- Covers the front of a delivery robot's base between the moving bumper and the lidar slot, and carries a lit band.
- Datum: floor and robot centre. At 50 mm height the base's outline has sides 235.5 mm out, a front 260.5 mm ahead bowed at 1,800 mm radius, and 80 mm corners. The base's covers lean in 1°.
- Bumper: its top is at 50 mm, and it slides 20 mm back underneath.
- Light band: fills 150 to 163 mm height, lit from behind by an LED strip 8 mm wide. Its 3 mm roof reaches 49 mm inward, with its underside at 160 mm.
- Lidar: 68 mm across, 165 mm ahead of centre; nothing may stand between 163 and 180 mm.
- Support: a steel sheet with its top at 108 mm and M4 nuts at (±80, 235 ahead) and (±212, 150 ahead).
- It ends 125 mm ahead of centre, behind the side covers.
- Knocks and wet cloths only; the bumper takes collisions. 2,000 a year.

A thin shell in the base's outline does the job, so I mould it in 3 mm ABS. The 1° lean of the covers is also its draft, and the mould opens straight up and down. The wall starts at 51 mm, 1 mm above the bumper, which can slide beneath it.

The top turns inward as a ledge 48 mm wide. At the ledge's inner edge a lip 2.5 mm thick rises to 160 mm and holds the LED strip. That sets the strip over 40 mm behind the band's face, where its light can spread, and keeps the lip below the lidar's slot. About 12 mm remains to the lidar's body.

Four wells reach down from the ledge to the steel sheet at 108 mm. Each has a 3 mm floor with a 4.5 mm hole, and is still 10 mm wide at the bottom, enough for a flanged M4 head. The screws go in from above, before the light band is bonded on.

The model, in FreeCAD:

```python
"""Front skirt."""

import math
import FreeCAD as App
import Part
from FreeCAD import Vector

WALL = 3  # ABS covers
DRAFT = 1
SIDES = (-1, 1)
CLEAR = {2: 2.4, 3: 3.4, 4: 4.5, 5: 5.5, 6: 6.6, 8: 9}  # ISO 273 medium
BASE_X, BASE_Y, BASE_CORNER, BASE_BOW = 235.5, 260.5, 80, 1800
BUMPER_TOP = 50
SKIRT_END, SKIRT_TOP, SKIRT_LEDGE = 125, 150, 48
SKIRT_SCREWS = [(s * x, y) for s in SIDES for x, y in ((80, -235), (212, -150))]
BAND_TOP = 163
CASTOR_H = 100
BEAM_T = 6
BRIDGE_T = 2
BRIDGE_TOP = CASTOR_H + BEAM_T + BRIDGE_T


def tan(degrees):
    return math.tan(math.radians(degrees))


UP = Vector(0, 0, 1)
DOWN = Vector(0, 0, -1)


def block(x0, x1, y0, y1, z0, z1):
    return Part.makeBox(abs(x1 - x0), abs(y1 - y0), abs(z1 - z0), Vector(min(x0, x1), min(y0, y1), min(z0, z1)))


def peg(at, way, d, length, draft=0.0):
    """A round boss or hole, d across where it starts; it narrows by the draft."""
    if draft:
        return Part.makeCone(d / 2, d / 2 - length * tan(draft), length, at, way)
    return Part.makeCylinder(d / 2, length, at, way)


def lean(z):
    """How far the base's covers have leant in at a height."""
    return (z - BUMPER_TOP) * tan(DRAFT)


def base_plan(inset, z):
    """Straight sides, bowed ends and round corners."""
    x, y, r = BASE_X - inset, BASE_Y - inset, BASE_CORNER - inset
    # centre of the round corner, which touches both the side and the bow
    cx = BASE_X - BASE_CORNER
    reach = BASE_BOW - BASE_CORNER
    cy = BASE_Y - BASE_BOW + math.sqrt(reach**2 - cx**2)
    end = math.acos(cx / reach)  # where the corner meets the bow
    mx, my = cx + r * math.cos(end / 2), cy + r * math.sin(end / 2)
    tx, ty = cx + r * math.cos(end), cy + r * math.sin(end)
    edges = []
    for s in SIDES:
        def at(px, py):
            return Vector(s * px, s * py, z)

        edges += [
            Part.LineSegment(at(x, -cy), at(x, cy)).toShape(),
            Part.Arc(at(x, cy), at(mx, my), at(tx, ty)).toShape(),
            Part.Arc(at(tx, ty), at(0, y), at(-tx, ty)).toShape(),
            Part.Arc(at(-tx, ty), at(-mx, my), at(-x, cy)).toShape(),
        ]
    return Part.Wire(edges)


def base_body(z0, z1, inset=0.0, edge=0.0):
    """The base's skin between two heights, or what lies so far inside it."""
    plans = [base_plan(inset + lean(z), z) for z in (z0, z1)]
    body = Part.makeLoft(plans, True, True)
    if edge:
        body = body.makeFillet(edge, [e for e in body.Edges if e.CenterOfMass.z > z1 - 0.01])
    return body


def half(end, start):
    """All that lies beyond y = end * start, toward the front (-1) or the rear (1)."""
    return block(-300, 300, end * start, end * 300, 0, 400)


under = SKIRT_TOP - WALL
skirt = base_body(BUMPER_TOP + 1, SKIRT_TOP)
skirt = skirt.fuse(base_body(under, BAND_TOP - WALL, SKIRT_LEDGE - 2.5)).removeSplitter()  # carries the LED strip
skirt = skirt.cut(base_body(BUMPER_TOP, under, WALL, 1.5))
skirt = skirt.cut(base_body(under - 1, BAND_TOP, SKIRT_LEDGE))
skirt = skirt.common(half(-1, SKIRT_END))
for x, y in SKIRT_SCREWS:  # wells down to the steel sheet
    skirt = skirt.fuse(peg(Vector(x, y, under), DOWN, 16, under - BRIDGE_TOP, DRAFT)).removeSplitter()
    skirt = skirt.cut(peg(Vector(x, y, SKIRT_TOP), DOWN, 11.5, SKIRT_TOP - BRIDGE_TOP - WALL, DRAFT))
    skirt = skirt.cut(peg(Vector(x, y, BRIDGE_TOP), UP, CLEAR[4], WALL))

result = skirt.removeSplitter()
Part.show(result)
```
